- Holds the gear motor of a cable reel on three posts, off the reel's side wall.
- Datum: motor axis. +x points away from the drum that the motor drives by belt.
- Motor: 56 mm body, 32 mm boss 4 high, four M5 threads on a 44 mm circle at 45° to x.
- Posts: 10 mm hexagons with M6 ends, at (0, 38), (12, −36) and (34, 12).
- The belt leaves toward −x and pulls 700 N, 28.5 mm in front of the motor's face. The pulley's rim starts 13 mm in front of that face.
- Damp case. 150 a year.

The belt's pull ahead of the motor tips the plate with 700 × 0.0285 = 20 N m, so bending sets the thickness. Across the motor's axis about 50 mm of metal is left beside the boss hole and a post's hole. At 6 mm thick that gives 6 × 20,000 / (50 × 36) = 67 MPa, modest for 6061-T6.

Six millimetres also swallows the 4 mm boss and leaves 7 mm to the pulley's rim for the M5 screw heads.

It is a flat part, so I laser-cut it. The boss hole is 32.4 mm and locates the motor; screw holes are clearance, 5.5 and 6.6 mm. The outline, 74 x 91.5 mm before its 6 mm corner radii, just wraps the motor's screws and the posts.

The model, in OpenSCAD:

```openscad
/*
Reel motor plate.
*/

$fn = 96;

CLEAR = [[1.6, 1.8], [2, 2.4], [2.5, 2.9], [3, 3.4], [4, 4.5], [5, 5.5], [6, 6.6], [8, 9]];
PLAY = 0.1;
REEL_MOTOR = [56, 154, 32, 4, 12, 39, 44, 5, 4, 34];
MOTOR_PLATE_T = 6;
POSTS = [[0, 38], [12, -36], [34, 12]];

function polar(r, degrees) = [r * cos(degrees), r * sin(degrees)];

function circle_of(r, count, start = 0) =
    [for (k = [0 : count - 1]) polar(r, start + 360 * k / count)];

module outline() {
    difference() {
        offset(r = 6)
            offset(delta = -6)
                polygon([[-30, -20], [4, -44.5], [19, -44.5], [44, 16], [8, 47], [-8, 47], [-30, 20]]);
        circle(r = REEL_MOTOR[2] / 2 + 2 * PLAY);
        for (p = POSTS)
            translate(p)
                circle(d = lookup(6, CLEAR));
        for (p = circle_of(REEL_MOTOR[6] / 2, 4, 45))
            translate(p)
                circle(d = lookup(5, CLEAR));
    }
}

module reel_motor_plate() {
    linear_extrude(height = MOTOR_PLATE_T)
        outline();
}

reel_motor_plate();
```
